Inside a robot's feeder tower, soft wheels roll 150 mm foam balls up against this part, which turns them from level travel to straight up. Positions are (across, height) in mm.

The main wheels, 76.2 mm in diameter, turn about (−18, 260), and a single smaller one, 50.8 mm, about (−45, 307). Balls arrive from the right on a turning disc, 3 mm thick with its top at height 101, whose rim reaches −67 at one side plate; the deck below it is at 93. They leave through a 160 mm hole centred at −127, in a plate whose underside is at 335. They should be squeezed by 10 to 30 mm all the way. Two side plates, 174 mm apart inside, can hold the part with screws through 3.8 mm holes at (−132.6, 124.7), (−194.9, 218.9) and (−201, 282). The wheels push with up to 116 N. One is needed a year; the filament printer takes 220 mm.

The running face is an arc of 170 mm radius about (−23, 265), followed by a straight wall at −193. Past the main wheels the gap is 128 to 137 mm, a squeeze of 13 to 22 mm. Past the small wheel it is about 122 mm, a squeeze of 28 mm. There the ball's middle is at −132, within 5 mm of the exit hole's centre.

The ramp runs from just above the deck to 2 mm below the top plate. Its foot clears the disc's rim by 3 mm, and its running face starts about level with the disc's top. Its height is about 236 mm, more than the filament printer's 220 mm. But stood on one end and turned 18° on the bed, it takes 187 by 194 mm and is 174 mm high, so that printer could make it too. It is sintered from PA12 powder not for its size, but because that is tough and lets the balls slide.

A 5 mm wall spans the full 174 mm between the plates. Bosses of 12 mm behind it take tapping screws in pilot holes 14 mm deep at both ends, and leave the running face smooth. Fixed at both sides, the ramp also ties the plates together.

CAD program (CadQuery, mm):

```python
"""Feeder ramp. x runs across and y is the height, both as in the brief; z runs from one side plate's inner face to the other's."""

import math
import cadquery as cq


def polar(radius, angle, centre=(0, 0)):
    return (centre[0] + radius * math.cos(math.radians(angle)), centre[1] + radius * math.sin(math.radians(angle)))


TAPPING_PILOT = 2.8
TOWER_GAP = 174
TOWER_TOP = 335
RAMP_AT, RAMP_R, RAMP_T, RAMP_FOOT, RAMP_TOP, RAMP_BOSS = (-23, 265), 170, 5, 254, TOWER_TOP - 2, 6
RAMP_SCREWS = [polar(RAMP_R + 8, 232, RAMP_AT), polar(RAMP_R + 8, 195, RAMP_AT), (RAMP_AT[0] - RAMP_R - 8, 282)]


def bore(diameter, low, high, points=((0, 0),)):
    return cq.Workplane("XY", origin=(0, 0, low)).pushPoints(points).circle(diameter / 2).extrude(high - low)


inner, outer = RAMP_R, RAMP_R + RAMP_T
middle = (180 + RAMP_FOOT) / 2

ramp = (
    cq.Workplane("XY")
    .moveTo(RAMP_AT[0] - outer, RAMP_AT[1])
    .threePointArc(polar(outer, middle, RAMP_AT), polar(outer, RAMP_FOOT, RAMP_AT))
    .lineTo(*polar(inner, RAMP_FOOT, RAMP_AT))
    .threePointArc(polar(inner, middle, RAMP_AT), (RAMP_AT[0] - inner, RAMP_AT[1]))
    .lineTo(RAMP_AT[0] - inner, RAMP_TOP)
    .lineTo(RAMP_AT[0] - outer, RAMP_TOP)
    .close()
    .extrude(TOWER_GAP)
)
bosses = cq.Workplane("XY").pushPoints(RAMP_SCREWS).circle(RAMP_BOSS).extrude(TOWER_GAP)

result = (
    ramp.union(bosses)
    .cut(bore(TAPPING_PILOT, 0, 14, RAMP_SCREWS))
    .cut(bore(TAPPING_PILOT, TOWER_GAP - 14, TOWER_GAP, RAMP_SCREWS))
)
```
